- Gives a self-driving cat toy its grip on hard floors and softens falls of 0.8 m.
- Datum: axle line, 12 mm above the floor; z outward from the toy's middle, mm.
- Floor contact wanted at z 15.
- Hub: half a ball, radius 10 about z 13.8, open toward the toy, wall 1.5. A cap 8.4 across stands out of its middle to z 25.1.
- The gearbox wall at z 11.6 doesn't turn. Round the wheel is a well of radius 12.7.
- The outline should follow a ball-shaped body, so that a toy lying on its side finds no flat rim to rest on.
- Load: up to 20 N under a paw, 7.4 mN m of drive, turning on the spot.
- It goes on by hand, without glue, and should stay on when a cat claws at it. 200,000 a year.

Grip, cushioning and fitting by hand all point to a soft rubber, and TPE can be injection moulded at this volume without curing.

The outside is a dome of about 12.1 mm radius over the hub's half ball, which leaves some 2.3 mm of rubber. At the inner edge a 2.9 mm shoulder rounds the tread, and its highest point falls at z 15 with a radius of exactly 12 mm. The toy therefore rolls on a narrow line and turns on the spot with little scrubbing. The inner face lies at z 12.1, half a millimetre off the fixed wall.

The inside is 0.2 mm smaller in radius than the hub, so the tyre sits stretched. Behind the hub's rim a lip turns in to a radius of 9.4 mm and hooks over the edge, which holds the tyre without glue. The same lip has to strip off the mould's core, so it turns in by only 0.4 mm. The 8 mm hole closes tightly round the cap.

CAD program (CadQuery, mm):

```python
"""Tyre."""

import math
import cadquery as cq

WHEEL_R = 12
TYRE_INSIDE, TYRE_SHOULDER, TYRE_CENTRE = 12.1, 2.9, 13.8
TRACK = 2 * (TYRE_INSIDE + TYRE_SHOULDER)
TYRE_R = TYRE_SHOULDER + math.hypot(WHEEL_R - TYRE_SHOULDER, TRACK / 2 - TYRE_CENTRE)
HUB_R = 10
CAP_R = 4.2
TYRE_GRIP, TYRE_LIP = 0.2, 0.6


def make_tyre():
    bore_r = CAP_R - TYRE_GRIP
    seat_r = HUB_R - TYRE_GRIP
    lip_r = HUB_R - TYRE_LIP

    # rounding at the cap: its centre, and where it meets the tread
    rim = 0.4
    rim_x = bore_r + rim
    rim_h = math.sqrt((TYRE_R - rim) ** 2 - rim_x**2)
    rim_k = TYRE_R / (TYRE_R - rim)

    # shoulder: its centre, and where it meets the tread
    shoulder_x = WHEEL_R - TYRE_SHOULDER
    shoulder_z = TRACK / 2
    shoulder_k = TYRE_R / (TYRE_R - TYRE_SHOULDER)
    lip_z = shoulder_z - math.sqrt(TYRE_SHOULDER**2 - (lip_r - shoulder_x) ** 2)

    seat_mid = seat_r * math.sqrt(0.5)

    return (
        cq.Workplane("XZ")
        .moveTo(bore_r, TYRE_CENTRE + math.sqrt(seat_r**2 - bore_r**2))
        .lineTo(bore_r, TYRE_CENTRE + rim_h)
        .tangentArcPoint((rim_x * rim_k, TYRE_CENTRE + rim_h * rim_k), relative=False)
        .tangentArcPoint(
            (shoulder_x * shoulder_k, TYRE_CENTRE + (shoulder_z - TYRE_CENTRE) * shoulder_k),
            relative=False,
        )
        .tangentArcPoint((lip_r, lip_z), relative=False)
        .lineTo(lip_r, TYRE_CENTRE)
        .lineTo(seat_r, TYRE_CENTRE)
        .threePointArc(
            (seat_mid, TYRE_CENTRE + seat_mid),
            (bore_r, TYRE_CENTRE + math.sqrt(seat_r**2 - bore_r**2)),
        )
        .close()
        .revolve(360, (0, 0, 0), (0, 1, 0))
    )


result = make_tyre()
```
